An infrared depth camera looks out through the front of a round robot's white cover. It needs a window that passes infrared and hides what lies behind.

The cover is a drum of 225 mm radius, cut by a flat that leans back 10 degrees. The flat starts as a point and widens upward. Measured up the flat from that point, it is 25 mm wide at 2 mm, 79 at 20 mm and 119 at 46 mm; the cover's top edge needs everything above 50 mm.

The camera's openings, each 9 mm across, lie 25 and 8 mm to one side of the middle and 25 mm to the other. They are about 35 mm up the flat and 9 mm behind it. The window must lie wholly on the flat, flush with it, and keep a 3 mm border for bonding. One per robot, 1,000 a year, indoors.

Because the window lies on a flat, a flat pane will do, and I cut it by laser from 1.5 mm acrylic that passes infrared and looks dark. No tool is needed for a thousand a year.

The outline follows the room there is. A rectangle of the same width and height would run off the flat at its lower corners. So the pane is a shield: a tip of 42 mm radius, 2 mm above the flat's lowest point, runs into flanks bowed at 90 mm radius, which stay just inside the flat's edges. The top is straight at 46 mm, with corners of 6 mm radius. That gives 105 x 44 mm. With the bonding border taken off, the clear area still takes in all three camera openings with room at the sides. The thin pane leaves depth for a pocket in the cover, so the two faces can be flush.

CAD program (CadQuery, mm):

```python
"""Camera window."""

import math

import cadquery as cq

SHIELD_TIP, SHIELD_TOP, SHIELD_CORNER = 2, 46, 6
SHIELD_R, SHIELD_SWEEP, SHIELD_FLANK_R = 42, 30, 90  # the tip's arc runs so many degrees each way, and blends into bowed flanks
PANE_T = 1.5


def shield():
    """Outline of the camera window on the facet."""
    sweep = math.radians(SHIELD_SWEEP)
    # centre of the right flank's arc
    cx = -(SHIELD_FLANK_R - SHIELD_R) * math.sin(sweep)
    cy = SHIELD_TIP + SHIELD_R + (SHIELD_FLANK_R - SHIELD_R) * math.cos(sweep)

    def flank(angle):
        return cx + SHIELD_FLANK_R * math.cos(angle), cy + SHIELD_FLANK_R * math.sin(angle)

    start = sweep - math.pi / 2
    end = -math.asin((cy - SHIELD_TOP) / SHIELD_FLANK_R)
    (bx, by), (mx, my), (tx, _) = flank(start), flank((start + end) / 2), flank(end)
    return (
        cq.Workplane("XY")
        .moveTo(-bx, by)
        .threePointArc((0, SHIELD_TIP), (bx, by))
        .threePointArc((mx, my), (tx, SHIELD_TOP))
        .lineTo(-tx, SHIELD_TOP)
        .threePointArc((-mx, my), (-bx, by))
        .close()
    )


pane = shield().extrude(PANE_T).edges("|Z").edges(">Y").fillet(SHIELD_CORNER)

result = pane
```
